We need 30,000 of these a year: a shield round an encoder's glass disc that also holds its light source. It is bonded on a flat metal ring of 39 mm bore, whose top is the datum. Three posts, 4.8 mm thick at the foot, stand on a 45 mm circle at 30, 150 and 270°, two of 4.2 mm at 180 and 300°, and 4 mm screw heads at 90, 210 and 330°. A circuit board lies at 7.3, and the 33 mm disc turns above 5.0, on an 18 mm hub. The emitter is a 4.7 mm can with a 5.4 mm flange, to be centred 14.5 mm from the axis at 0°, with its flange's upper side at 1.5. Its two 0.45 mm leads run outward underneath, then up into blind-fitted sockets in the board, 22.5 mm out and 2.54 apart. The air inside reaches 90 °C.

Shield, lamp holder and lead guide are thin shapes that need no strength, so one moulding in black polycarbonate makes all three; it stays stiff at 90 °C.

The wall is 40.4 mm outside and 1.2 thick, which just passes inside the screw heads and the two thinner posts. It is 7.05 high and stops 0.25 short of the board, so the board rests on its posts and not on the shield. Three forked feet go round the posts and fix the angle before the adhesive sets. Their holes are 5.0 mm wide, since 4.8 mm would be no wider than the posts' feet, and run up the wall's full height: if they ended at 1.5 with the forks, the wall just above would run 0.03 mm into the posts. This gives 0.1 mm of play a side and leaves nearly 0.9 mm of wall.

The holder is 2.4 mm thick with a close hole for the can. The flange seats under it at 1.5, and its top at 3.9 stays 1.1 mm below the disc.

The board goes on blind, so the leads must stand exactly under their sockets. A column outside the wall has two funnels that narrow from 1.6 to 0.6 mm. They catch the leads from below and hold them upright. A gap in the wall's foot lets the leads out. All openings lie in the direction of the mould's pull, so no slide is needed.

CAD program (build123d, mm):

```python
"""Dust ring. Bonded on the base, keyed on its posts and just clear of the board; it holds the emitter."""

import math
from build123d import *

DRAFT = 1
BOND = 0.02
BASE_X = 57
BASE_T = 3
POST_PCD = 45
POST_D = 4.4
POST_ANGLES = (30, 150, 270)
TRACK_R = 14.5
DUST_RING_D, DUST_RING_WALL, DUST_RING_PLAY, FORK_W, FORK_R = 40.4, 1.2, 0.25, 6.6, 21.6
HOLDER_W, HOLDER_FOOT, HOLDER_T = 7.6, 1.5, 2.4
GUIDE_W, GUIDE_R, GUIDE_H, GUIDE_MOUTH_D, GUIDE_D = 5.8, 24.2, 6.7, 1.6, 0.6
LED_D = 4.7
LED_PITCH = 2.54
BOARD_X = 67.3


def polar(r, angle):
    return r * math.cos(math.radians(angle)), r * math.sin(math.radians(angle))


def turned(corner, angle):
    """A corner (x, y) or (x, y, radius), turned about the origin."""
    c, s = polar(1, angle)
    return (corner[0] * c - corner[1] * s, corner[0] * s + corner[1] * c, *corner[2:])


def lean(length, angle=DRAFT):
    return length * math.tan(math.radians(angle))


def outline(corners, plane=Plane.XY):
    """A closed sketch through corners (x, y), rounded where they are (x, y, radius)."""
    with BuildSketch(plane) as sketch:
        Polygon(*[c[:2] for c in corners], align=None)
        for radius in sorted({c[2] for c in corners if len(c) == 3}):
            spots = [c[:2] for c in corners if c[2:] == (radius,)]
            fillet([v for v in sketch.vertices() if any(math.dist((v.X, v.Y), spot) < 0.001 for spot in spots)], radius)
    return sketch.sketch


def half_section(corners):
    """The sketch of a round piece, as (radius, z) corners."""
    return outline(corners, Plane.XZ)


POSTS = [polar(POST_PCD / 2, angle) for angle in POST_ANGLES]
LED_HOLES = [(POST_PCD / 2, side * LED_PITCH / 2) for side in (1, -1)]
POST_H = BOARD_X - BASE_X
DUST_RING_H, LEAD_WAY_W = POST_H - BASE_T - DUST_RING_PLAY, LED_PITCH + 2


def holder_face():
    with BuildSketch() as face:
        with Locations((TRACK_R, 0)):
            Circle(HOLDER_W / 2)
            Rectangle(DUST_RING_D / 2 - DUST_RING_WALL + 0.3 - TRACK_R, HOLDER_W, align=(Align.MIN, Align.CENTER))
    return face.sketch


outside, inside = DUST_RING_D / 2, DUST_RING_D / 2 - DUST_RING_WALL
with BuildPart() as shield:
    revolve(half_section([(inside, 0), (outside, 0), (outside - lean(DUST_RING_H), DUST_RING_H), (inside + lean(DUST_RING_H), DUST_RING_H)]), Axis.Z)
    for angle in POST_ANGLES:
        extrude(outline([turned(c, angle) for c in ((inside + 0.4, -FORK_W / 2), (FORK_R, -FORK_W / 2), (FORK_R, FORK_W / 2), (inside + 0.4, FORK_W / 2))]), amount=HOLDER_FOOT)
    # The posts' holes run up the whole wall, which would otherwise touch the posts above the forks
    with Locations(*POSTS):
        Cylinder(POST_D / 2 + 0.3, 2 * POST_H, mode=Mode.SUBTRACT)
    with BuildSketch(Plane.XY.offset(HOLDER_FOOT)):
        add(holder_face())
        with Locations((TRACK_R, 0)):
            Circle(LED_D / 2 + BOND, mode=Mode.SUBTRACT)
    extrude(amount=HOLDER_T)
    # Way out for the emitter's leads, and a column whose two funnels hold them upright under the board's sockets
    with BuildSketch(Plane.XY.offset(HOLDER_FOOT)):
        with Locations((GUIDE_R, 0)):
            RectangleRounded(GUIDE_R - inside - 0.4, GUIDE_W, 0.5, align=(Align.MAX, Align.CENTER))
    extrude(amount=GUIDE_H - HOLDER_FOOT, taper=DRAFT)
    with Locations(*[(x, y, HOLDER_FOOT) for x, y in LED_HOLES]):
        Cone(GUIDE_MOUTH_D / 2, GUIDE_D / 2, GUIDE_H - HOLDER_FOOT, align=(Align.CENTER, Align.CENTER, Align.MIN), mode=Mode.SUBTRACT)
    with Locations((outside, 0, 0)):
        Box(4, LEAD_WAY_W, 2 * HOLDER_FOOT, mode=Mode.SUBTRACT)

result = shield.part
```
